On a 30 mm pivot shaft, 132 mm has to be filled between the end of a 35 mm sleeve and the inner ring of a 30 × 47 × 9 ball bearing. The stack is pulled together by an M8 rod, which may reach 15 kN. The bearing's inner ring is about 35.4 mm across its face, and its outer ring stands still while the shaft rocks 20 degrees each way. The piece sits inside a closed body, three a year.

This is a strut in compression, and nothing runs on it, so a length of drawn tube will do. The bearing sets the outside: at 35 mm the tube, held central, covers the inner ring's face and does not touch the seal or the outer ring, which would drag.

A 2 mm wall leaves a 31 mm bore, half a millimetre clear of the shaft all round, so the bore needs no machining. Left to hang, the tube would drop by that half millimetre, and its edge would stand 0.3 mm past the inner ring, over the seal. Tape wound 0.4 mm thick on the shaft, just inside the tube's bearing end, centres it before the rod is tightened. The section is 207 mm², and 15 kN gives 72 MPa, less than a third of what 6061-T6 yields at. I saw the tube and face both ends to length within a band of 0.03 mm, since they decide how squarely the bearing ring is clamped.

CAD program (build123d, mm):

```python
"""Right shaft spacer."""

from build123d import *

RETAINER_Z = 1
EYE_Z = 78
FRONT_SEAT_Y = -64
SIDE_SEAT_Y = 274
BEAM_T = 20
FRONT_BEAM_Y = FRONT_SEAT_Y + EYE_Z + BEAM_T / 2
PIVOT_BEARING = (30, 47, 9)
BLOCK_BORE_DEPTH = 12
BLOCK_Y = 228
BRACKET_YS = (FRONT_BEAM_Y - 22, FRONT_BEAM_Y + 30)
BRACKET_T = 12
CLUTCH_L = 83
CLUTCH_Y = BRACKET_YS[0] - BRACKET_T
CLUTCH_SPIGOT = 4
CLUTCH_HUB_Z = 3
BEARING_FLOAT = 0.5  # gap between the clutch's spigot and the outer ring of the clutch's own bearing, not the one at this tube's end
CLUTCH_BEARING_Y = CLUTCH_Y + CLUTCH_SPIGOT + BEARING_FLOAT
SHAFT_SPACER, PIVOT_RING_L, BEARING_Y = (35, 2), 15, BLOCK_Y - BLOCK_BORE_DEPTH
PIVOT_SPACER_L = SIDE_SEAT_Y + RETAINER_Z - BLOCK_Y + BLOCK_BORE_DEPTH - PIVOT_BEARING[2]
SHAFT_SPACERS = {"Left": (PIVOT_RING_L - BEARING_Y, CLUTCH_Y - CLUTCH_L), "Middle": (CLUTCH_Y - CLUTCH_HUB_Z, CLUTCH_BEARING_Y),
                 "Beam": (CLUTCH_BEARING_Y + PIVOT_BEARING[2], FRONT_BEAM_Y - BEAM_T / 2), "Right": (FRONT_BEAM_Y + BEAM_T / 2 + PIVOT_SPACER_L, BEARING_Y)}


def plain_tube(d, wall, length):
    with BuildPart() as tube:
        with BuildSketch():
            Circle(d / 2)
            Circle(d / 2 - wall, mode=Mode.SUBTRACT)
        extrude(amount=length)
    return tube.part


def spacer_length(name):
    return SHAFT_SPACERS[name][1] - SHAFT_SPACERS[name][0]


result = plain_tube(*SHAFT_SPACER, spacer_length('Right'))
```
